To work the elbow of a small robot arm, a servo swings this lever, which pulls a link through a pin 32 mm from the shaft. It is fixed to the inner face of a disc horn 21 mm across and 2.5 mm thick, with four M3 threads on a 14 mm circle and a hub 8.2 mm across that stands 3.6 mm out toward the servo; the servo's boss ends 2.9 mm short of the lever's allotted space, which is 2 mm deep from the horn. The pin is an M3 screw from the link's side, the stall torque is 1.08 N m in either direction, and 1,000 are wanted each year for indoor use.

The space between horn and servo sets the form: a flat lever of 2 mm sheet, slipped over the horn's hub. It is cut by laser from 5052-H32.

An 8.4 mm hole clears the hub, and four 3.2 mm holes take the horn's screws. At stall each screw carries 1.08 / (4 × 0.007) = 39 N. The round end is 20.4 mm across, just inside the horn's edge.

The arm tapers from 11.6 to 10 mm in width. Where it leaves the round end it is 11.2 mm wide and sees 1,080 × 23.5 / 32 = 793 N mm. Over a section modulus of 42 mm³ that is about 19 MPa, which is low for this alloy.

The pin screws into an M3 thread in the sheet. Two millimetres give four turns, so it is tightened to 0.5 N m at most.

CAD program (OpenSCAD, mm):

```openscad
// Crank.

$fn = 96;

T = 2;
SPARE_D = 3.2;  // close holes for the horn's M3 screws
CRANK_LENGTH = 32;
HORN_D = 21;
HORN_HUB_D = 8.2;
HORN_CIRCLE = 14;

eps = 0.01;

// Holes for a disc horn: four M3 on a 14 mm circle.
module horn_cutout(centre_d) {
    circle(d = centre_d);
    for (a = [45, 135, 225, 315])
        rotate(a) translate([HORN_CIRCLE / 2, 0]) circle(d = SPARE_D);
}

module arm() {
    offset(r = 4.8) offset(delta = -4.8)
        polygon([
            [0, -5.8],
            [CRANK_LENGTH + 5, -5],
            [CRANK_LENGTH + 5, 5],
            [0, 5.8]
        ]);
}

module crank() {
    linear_extrude(height = T)
        difference() {
            union() {
                circle(r = HORN_D / 2 - 0.3);
                arm();
            }
            rotate(45) horn_cutout(HORN_HUB_D + 0.2);
            translate([CRANK_LENGTH, 0]) circle(d = 3);
        }
}

crank();
```
